- Holds a welding torch beside a robot's tool flange, in line with the flange's axis.
- Datum: centre of the flange's front face; x forward, z toward the torch.
- Flange: a 50 mm spigot, whose end is the front face at x 0 and stands 6 mm proud of the shoulder behind it, four M6 threads on a 40 mm circle at 45°, and a 6 mm pin at z −20 that stands out 6 mm.
- Torch: its axis is at z 100. Its shank is 40 mm across from x 40 to 96, where a larger shoulder begins. Behind x 38 a rubber boot, up to 38 mm across, must stay free.
- A separate cap presses the shank down with four M4 screws, at x 61 and 87, y ±24.
- Load: 100 N in any direction at the wire's tip, x 334, z 62.
- Spatter and heat nearby.
- 300 a year; it hangs on the wrist, so it should be light.

A solid piece of 6061-T6, milled from the side as one profile 56 mm wide, is light and needs no welding that could pull the torch out of line.

The foot is a 12 mm plate with a 3 mm deep recess that centres it on the spigot. The pin fixes its angle, so a replacement comes back to the same place. Four M6 screws are partly sunk from the front, where a key has free access under the clamp.

From the foot an arm about 18 mm thick slopes up and forward beneath the boot. The weakest place is the foot at its upper screws, where about 34 × 9 mm is left. There the tip's 100 N acts on a 330 mm lever: 33,000 / (34 × 9² / 6) = 72 N/mm².

The clamp is 44 mm long and ends at the torch's shoulder, which sets the torch's depth. Its face lies 0.5 mm below the shank's axis, so that the cap pinches before the faces meet. The M4 threads have only 2 mm of metal beside them, the price of the narrow width.

The part in FreeCAD (millimetres):

```python
"""Torch holder."""

import math
import FreeCAD as App
import Part
from FreeCAD import Vector

X, Y, Z = Vector(1, 0, 0), Vector(0, 1, 0), Vector(0, 0, 1)
PITCH = {3: 0.5, 4: 0.7, 5: 0.8, 6: 1, 8: 1.25, 10: 1.5, 12: 1.75, 16: 2, 20: 1.5, 32: 1.5}  # M20 and M32 are gland threads, EN 60423
TAP_DRILL = {3: 2.5, 4: 3.3, 5: 4.2, 6: 5, 8: 6.8, 10: 8.5, 12: 10.2, 16: 14, 20: 18.5, 32: 30.5}
CLEARANCE = {3: 3.4, 4: 4.5, 5: 5.5, 6: 6.6, 8: 9, 10: 11, 12: 13.5, 16: 18}
POINT = 0.3  # height of a 118 degree drill point, in diameters
LEAD_IN = 0.5


def polar(r, angle):
    return r * math.cos(math.radians(angle)), r * math.sin(math.radians(angle))


def ring(pcd, count, start=0):
    return [polar(pcd / 2, start + k * 360 / count) for k in range(count)]


def corners(w, h):
    return [(w / 2, h / 2), (-w / 2, h / 2), (-w / 2, -h / 2), (w / 2, -h / 2)]


TOOL_SPOTS, TOOL_PIN_SPOT = ring(40, 4, 45), [(0, -20)]
TORCH_Z, TORCH_D = 100, 40
HOLDER_W, HOLDER_T, HOLDER_TAIL = 56, 12, -34
CLAMP_X, CLAMP_GAP = (52, 96), 0.5
HOLDER_OUTLINE = [(-3, HOLDER_TAIL), (HOLDER_T - 3, HOLDER_TAIL), (HOLDER_T - 3, 52), (CLAMP_X[1], 68), (CLAMP_X[1], TORCH_Z - CLAMP_GAP), (CLAMP_X[0], TORCH_Z - CLAMP_GAP), (CLAMP_X[0], 78), (-3, 70)]
CLAMP_SPOTS = corners(26, 48)


def spin(points, origin, out):
    """Revolves an outline of (radius, z) about z, then stands it at the origin with its z along out."""
    wire = Part.makePolygon([Vector(r, 0, z) for r, z in points + points[:1]])
    solid = Part.Face(wire).revolve(Vector(0, 0, 0), Z, 360)
    solid.Placement = App.Placement(origin, App.Rotation(Z, out))
    return solid


def through(d, depth, origin, out, sink=(0, 0)):
    """A through hole. sink: diameter and depth of a counterbore."""
    r, (sink_d, sink_depth) = d / 2, sink
    mouth = [(0, 1), (sink_d / 2, 1), (sink_d / 2, -sink_depth), (r, -sink_depth)] if sink_d else [(0, 0.5), (r, 0.5)]
    return spin(mouth + [(r, -depth - 1), (0, -depth - 1)], origin, out)


def tapped(m, depth, origin, out):
    r, core = m / 2, TAP_DRILL[m] / 2
    drilled = depth + 3 * PITCH[m]
    return spin([(0, 0.5), (r, 0.5), (r, -depth), (core, -depth), (core, -drilled), (0, -drilled - POINT * TAP_DRILL[m])], origin, out)


def bore(d, depth, origin, out):
    """A bore with a lead-in."""
    r = d / 2
    return spin([(0, 0.5), (r + LEAD_IN, 0.5), (r + LEAD_IN, 0), (r, -LEAD_IN), (r, -depth), (0, -depth)], origin, out)


HOLDER_ROUNDS = [(HOLDER_OUTLINE[2], 10), (HOLDER_OUTLINE[7], 16), (HOLDER_OUTLINE[6], 8)]

section = Part.makePolygon([Vector(x, HOLDER_W / 2, z) for x, z in HOLDER_OUTLINE + HOLDER_OUTLINE[:1]])
part = Part.Face(section).extrude(Vector(0, -HOLDER_W, 0))
for (x, z), radius in HOLDER_ROUNDS:
    part = part.makeFillet(radius, [e for e in part.Edges if e.CenterOfMass.distanceToPoint(Vector(x, 0, z)) < 0.01])

tools = [Part.makeCylinder(TORCH_D / 2, CLAMP_X[1] - CLAMP_X[0] + 11, Vector(CLAMP_X[0] - 10, 0, TORCH_Z), X)]
tools.append(bore(50, 3, Vector(-3, 0, 0), -X))
tools += [through(CLEARANCE[6], HOLDER_T - 3, Vector(HOLDER_T - 3, y, z), X, (11, 4)) for y, z in TOOL_SPOTS]
tools += [through(6.1, HOLDER_T - 3, Vector(HOLDER_T - 3, y, z), X) for y, z in TOOL_PIN_SPOT]
tools += [tapped(4, 12, Vector(sum(CLAMP_X) / 2 + x, y, TORCH_Z - CLAMP_GAP), Z) for x, y in CLAMP_SPOTS]
for tool in tools:
    part = part.cut(tool)

result = part.removeSplitter()
Part.show(result)
```
